Carries one end of a tilting camera drum on the nose hatch of an unmanned boat.

- Datum: the drum's tilt axis, and the boat's centre plane.
- The drum is 56 mm wide and 52 mm across, with its ends rounded by 13 mm, and weighs under 0.2 kg.
- It turns on a bought shoulder screw, put in from outboard: shoulder 5 x 20 mm, head 9 mm across and 4 mm high. The shoulder ends on the drum 26.9 mm from the centre plane. A 3 mm foam washer there is to be squeezed by about 30%, to hold the tilt.
- The hatch's curved surface lies 30 mm under the axis, and 32 mm under it at 70 mm forward.
- Two M3 screws come up through the hatch, 42 mm from the centre plane, 35 and 70 mm ahead of the axis.
- The hatch ends 20 mm aft of the axis.
- Ropes and twigs sweep over the nose and must not catch. Sun and spray. Ten a year.

The screw's shoulder fixes the distances across. It ends 26.9 mm from the centre plane, and the cheek's inner face is at 29 mm. So the 3 mm washer is squeezed to 2.1 mm, and the drum keeps 1 mm of clearance. The head seats 20 mm further out, in a 10 mm recess that hides it 4 mm deep in the 26 mm thick cheek.

Seen from the side, the cheek is highest just behind the axis. From about 30 mm ahead of the axis it slopes down at about 25 degrees, past both hatch screws. A rope rides up it instead of catching on the drum's end. The drum stands 15 mm higher than the cheek, and up there its own rounded end has to shed the rope. The upper edges are rounded by 3 mm. The toe is cut off at a land 2 mm high, as a feather edge would chip.

The underside copies the hatch, with 0.1 mm for sealant, and holds two heat-set M3 inserts. PA12 is printed for that curved face, and painted against the sun.

The model, in build123d:

```python
"""Starboard cheek, drawn in its place on the boat: x = 0 is the centre plane, starboard is -x, and forward is -y.
The drum's tilt axis lies at y = -245, z = 475.5."""

import functools
import math
from bisect import bisect
from collections import namedtuple
from build123d import *

WALL = 5
HATCH_WALL = 3
GLUE = 0.1
DRAFT, RAISED_DRAFT = math.tan(math.radians(1.1)), math.tan(math.radians(3))
BODY_Y = -30  # the middle of its plan
BODY_PLAN = [(0, -420), (60, -420), (115, -413), (152, -390), (173, -345), (200, -305), (243, -272), (281, -228), (307, -170), (316, -100), (316, -20),
             (316, 70),
             (316, 150), (316, 220), (297, 282), (242, 322), (165, 348), (85, 360), (0, 362)]  # control polygon of the port half
CROWN = [(-430, 430), (-340, 436), (-250, 439), (-140, 443), (-40, 442), (60, 429), (190, 390), (285, 357), (380, 334)]  # y, height on the centre plane
CAMBER_HALF, CAMBER_FULL = 345, (2.1, 1.15)  # its sections lie between an ellipse and a parabola
RIM_NOSE, RIM_SIDE, RIM_TAIL = 354, 259, 310  # the canopy's lower edge
ARCH = [(0, 1), (100, 0.97), (165, 0.8), (215, 0.4), (255, 0.08), (282, 0), (340, 0)]  # x, share of the rim's rise
FLOOR_Z, FLOOR_HALF, LAND_X, LAND_Z = 292, 170, 266, 249  # the belly's flat floor, and its lands over the hulls
RAMP_FORE, RAMP_AFT = -190, 285  # the floor is flat between these
BODY_LAP, BELLY_ROUND = 12, 1.2  # BELLY_ROUND: width of its rounded edge over the drop
BELLY_DROP = [(0, 10), (130, 10), (200, 17), (240, 18), (285, 10), (340, 10)]  # x, how far its rounded edge hangs under the canopy's
CANOPY_ROUND = [(-430, 56), (-380, 56), (-200, 40), (0, 24), (380, 24)]  # y, width of its rounded edge
HATCH_GAP = 5.5
RIDGE_ACROSS = [(0, 0), (100, 0), (124, 1), (148, 1), (180, 0), (300, 0)]
RIDGE_ALONG = [(-260, 0), (-178, 0), (-90, 8), (30, 13), (125, 16), (200, 0), (300, 0)]
POD_AT = (0, -245, 475.5)
POD_WIDE = 56
WASHER_SINK = 1.1
SHOULDER = (5, 20)
CHEEK_PROFILE, CHEEK_THICK, CHEEK_SCREW_YS = [(-366, 425), (-366, 440.5), (-276, 483.5), (-226, 487.5), (-226, 425)], 26, (-280, -315)
CHEEK_TOE_Y, CHEEK_TOE_SKEW = -356, 13  # the toe ends in a land 2 high, where it would run out to nothing


def curve(table):
    """A smooth function through the pairs of a table, which never overshoots them."""
    xs, vs = zip(*table)
    rates = [(v - u) / (b - a) for a, b, u, v in zip(xs, xs[1:], vs, vs[1:])]
    slopes = [rates[0], *(2 * p * q / (p + q) if p * q > 0 else 0 for p, q in zip(rates, rates[1:])), rates[-1]]

    def value(x):
        k = min(max(bisect(xs, x) - 1, 0), len(rates) - 1)
        h = xs[k + 1] - xs[k]
        t = (x - xs[k]) / h
        return (1 + 2 * t) * (1 - t) ** 2 * vs[k] + t * (1 - t) ** 2 * h * slopes[k] + t * t * (3 - 2 * t) * vs[k + 1] + t * t * (t - 1) * h * slopes[k + 1]

    return value


def lifted(surface, t, s, by):
    """The point of a surface at t (anticlockwise round it) and s (from its middle to its rim), moved along the normal that points up in the middle."""
    here = Vector(surface(t, s))
    if not by:
        return here
    round_it, out = Vector(surface(t + 1e-3, s)) - Vector(surface(t - 1e-3, s)), Vector(surface(t, s + 1e-3)) - Vector(surface(t, s - 1e-3))
    return here + out.normalized().cross(round_it.normalized()).normalized() * by


def evenly(surface, spots, first, last, count):
    """Values of s at even steps over a surface, as measured at some values of t: a loft through uneven rings bulges."""
    fine = [first + (last - first) * k / 120 for k in range(121)]
    run = [0]
    for a, b in zip(fine, fine[1:]):
        run.append(run[-1] + sum(math.dist(surface(t, a), surface(t, b)) for t in spots))
    along = curve(list(zip(run, fine)))
    return [along(run[-1] * k / count) for k in range(count + 1)]


def skin(bands):
    """The faces of a moulding: a loft through each band of rings, and the flat inside the first ring."""
    return [Face(bands[0][0]), *(face for rings in bands for face in Shell.make_loft(rings).faces())]


PLAN_POINTS = BODY_PLAN + [(-x, y) for x, y in BODY_PLAN[-2:0:-1]]
crown, arch, belly_drop, canopy_round, ridge_across, ridge_along = map(curve, (CROWN, ARCH, BELLY_DROP, CANOPY_ROUND, RIDGE_ACROSS, RIDGE_ALONG))


def plan(t, inset=0):
    """The body's outline from above, a B-spline that starts at the nose."""
    k, u = math.floor(t), t % 1
    near = [PLAN_POINTS[(k + i) % len(PLAN_POINTS)] for i in (-1, 0, 1, 2)]
    x, y, dx, dy = (sum(w * p[i] for w, p in zip(weights, near)) / 6 for weights in (
        ((1 - u) ** 3, 3 * u ** 3 - 6 * u * u + 4, -3 * u ** 3 + 3 * u * u + 3 * u + 1, u ** 3),
        (-(1 - u) ** 2, 3 * u * u - 4 * u, -3 * u * u + 2 * u + 1, u * u)) for i in (0, 1))
    return x - inset * dy / math.hypot(dx, dy), y + inset * dx / math.hypot(dx, dy)


def rim(x, y):
    """The height of the canopy's lower edge."""
    aft = (y - BODY_PLAN[0][1]) / (BODY_PLAN[-1][1] - BODY_PLAN[0][1])
    return RIM_SIDE + (RIM_NOSE + (RIM_TAIL - RIM_NOSE) * aft - RIM_SIDE) * arch(abs(x))


def dome(x, y):
    """The height of the canopy, before its edge is rounded."""
    return RIM_SIDE + BODY_LAP + (crown(y) - RIM_SIDE - BODY_LAP) * (1 - (abs(x) / CAMBER_HALF) ** CAMBER_FULL[0]) ** (1 / CAMBER_FULL[1])


floor_across = curve([(0, FLOOR_Z), (FLOOR_HALF, FLOOR_Z), ((FLOOR_HALF + LAND_X) / 2, (FLOOR_Z + LAND_Z) / 2 + 2), (LAND_X, LAND_Z), (340, LAND_Z)])


def roof(x, y, share):
    """The height of the belly, which is the roof of the litter tunnel: it flares up to the mouth and to the tail."""
    way = (y - BODY_Y) / share + BODY_Y  # where the ray from the middle meets the outline
    start = RAMP_FORE if y < BODY_Y else RAMP_AFT
    past = max((y - start) * math.copysign(1, start), 0)
    return floor_across(abs(x)) + (rim(x, y) - belly_drop(abs(x)) - floor_across(abs(x))) * (past / max(abs(way - start), 40)) ** 2


def body_surface(name):
    """The "canopy" or the "belly": s runs to 1 over the top, to 2 round the edge, and to 3 along the lap."""
    canopy = name == "canopy"

    def surface(t, s):
        along = max(s - 2, 0) * BODY_LAP
        x, y = plan(t, (BODY_LAP - along) * RAISED_DRAFT if canopy else (BODY_LAP - along) * DRAFT + WALL + GLUE + BODY_LAP * RAISED_DRAFT)
        knee = 1 - (canopy_round(y) if canopy else BELLY_ROUND * belly_drop(abs(x))) / math.hypot(x, y - BODY_Y)
        turn = min(max(s - 1, 0), 1) * math.pi / 2
        share = 0.12 + (knee - 0.12) * min(s, 1) + (1 - knee) * math.sin(turn)
        x, y = x * share, BODY_Y + (y - BODY_Y) * share
        edge = rim(x, y) + (BODY_LAP - along if canopy else along)
        return x, y, edge + ((dome(x, y) if canopy else roof(x, y, share)) - edge) * math.cos(turn)

    return surface


@functools.cache
def body_rings(name, by=0, far=None):
    """Bands of rings of the "canopy" or the "belly", so far outside its outer face. With far, the lap runs on to a flat at that height."""
    surface, up, count = body_surface(name), 1 if name == "canopy" else -1, 3 * len(PLAN_POINTS)

    def ring(s):
        points = [lifted(surface, i / 3, s, up * by) for i in range(count)]
        middle = sum(point.Z for point in points) / count
        for point in points * (s in (0, 3)):
            point.Z = middle if s == 0 else far or rim(point.X, point.Y) + BODY_LAP * (name == "belly")
        return Wire([Edge.make_spline(points, periodic=True, parameters=list(range(count + 1)))])

    spots = range(0, len(BODY_PLAN), 3)
    zones = (0, 18 if name == "canopy" else 30), (1, 10)
    return [[ring(s) for s in evenly(surface, spots, first, first + 1, steps)] for first, steps in zones] + [[ring(2), ring(3)]]


@functools.cache
def body(name, by=0):
    """The solid within the "canopy" or the "belly", grown by so much, and carried on past its rim."""
    bands = body_rings(name, by, 200 if name == "canopy" else 420)
    return Solid(Shell([*skin(bands), Face(bands[-1][-1])]))


def facing(origin, way, x_way=None):
    """A plane that faces one way, with its x as near another as can be."""
    way = Vector(way).normalized()
    return Plane(origin=origin, x_dir=x_way and Vector(x_way) - way * way.dot(Vector(x_way)), z_dir=way)


def seat(surface, starts, near, free, x_way):
    """The plane that touches a surface where a line through a near point, along the axis named free, meets it."""
    i, j = (k for k in range(3) if "XYZ"[k] != free)
    t, s = min(starts, key=lambda start: math.dist(surface(*start), near))
    for _ in range(12):
        here, beside, beyond = surface(t, s), surface(t + 1e-4, s), surface(t, s + 1e-4)
        (a, b, e), (c, d, f) = ((beside[k] - here[k], beyond[k] - here[k], near[k] - here[k]) for k in (i, j))
        t, s = t + 1e-4 * (e * d - b * f) / (a * d - b * c), s + 1e-4 * (a * f - e * c) / (a * d - b * c)
    return facing(surface(t, s), lifted(surface, t, s, 1) - Vector(surface(t, s)), x_way)


BODY_STARTS = [(t, s / 6) for t in range(len(PLAN_POINTS)) for s in range(1, 17)]


@functools.cache
def on_canopy(x, y, x_way=(1, 0, 0)):
    return seat(body_surface("canopy"), BODY_STARTS, (x, y, dome(x, y)), "Z", x_way)


def turned(plane):
    """The same plane, facing the other way."""
    return Plane(plane.origin, plane.x_dir, -plane.z_dir)


Bore = namedtuple("Bore", "plane d depth sink pitch", defaults=(0, 0))
INSERT_LONG, INSERT_HOLE = {3: 4, 4: 6, 5: 8}, {3: 4, 4: 5.6, 5: 6.4}  # heat-set inserts, and their catalogue holes


def drills(bores):
    """What the drills take out."""
    solids = []
    for bore in bores:
        r, rim_r = bore.d / 2, max(bore.sink, bore.d) / 2
        corners = [(0, 1), (rim_r + bool(bore.sink), 1), *[(r, r - rim_r)] * bool(bore.sink), (r, -bore.depth), (0, -bore.depth)]
        solids.append(bore.plane * Solid.revolve(Face(Wire.make_polygon([(x, 0, z) for x, z in corners])), 360, Axis.Z))
    return solids


def insert_hole(plane, d, lead=0):
    """The blind hole for a heat-set insert whose mouth is at the plane, and the way to it."""
    cuts = drills([Bore(plane, INSERT_HOLE[d], INSERT_LONG[d] + 2)])
    return cuts + drills([Bore(plane.offset(lead), INSERT_HOLE[d] + 1, lead - 0.5)]) if lead else cuts


PORT = (1, 0, 0)
AFT = (0, 1, 0)
HATCH_OUT = HATCH_GAP + HATCH_WALL  # the hatch's outer face, over the canopy's
CHEEK_X = POD_WIDE / 2 + 1
CHEEK_SEATS = [[on_canopy(s * (CHEEK_X + CHEEK_THICK / 2), y) for y in CHEEK_SCREW_YS] for s in (1, -1)]
CHEEK_INSERTS = [[turned(plane.offset(HATCH_OUT + 1)) for plane in planes] for planes in CHEEK_SEATS]
WASHER_SEAT_X = POD_WIDE / 2 - WASHER_SINK
PIVOT_SEAT_X = WASHER_SEAT_X + SHOULDER[1]


@functools.cache
def make_port_cheek():
    with BuildPart() as cheek:
        with BuildSketch(Plane.YZ.offset(CHEEK_X)) as side:
            Polygon(*CHEEK_PROFILE, align=None)
            fillet(side.vertices().sort_by(Axis.Y)[-2:], 10)
        extrude(amount=CHEEK_THICK)
        fillet(cheek.faces().filter_by(Plane.YZ).edges().filter_by(lambda edge: edge.center().Z > CHEEK_PROFILE[0][1] + 1), 3)
        split(bisect_by=facing((CHEEK_X, CHEEK_TOE_Y, 0), Vector(AFT).rotate(Axis.Z, -CHEEK_TOE_SKEW)))
        add(body("canopy", HATCH_OUT + GLUE), mode=Mode.SUBTRACT)
        pivot = facing((PIVOT_SEAT_X, *POD_AT[1:]), PORT)
        add([*drills([Bore(pivot, SHOULDER[0] + 0.3, CHEEK_THICK), Bore(pivot.offset(10), 10, 10)]),
             *(cut for plane in CHEEK_INSERTS[0] for cut in insert_hole(plane, 3, 3))], mode=Mode.SUBTRACT)
    return cheek.part


part = make_port_cheek()

with BuildPart() as other:
    add(part)
    mirror(about=Plane.YZ, mode=Mode.REPLACE)

result = other.part
```
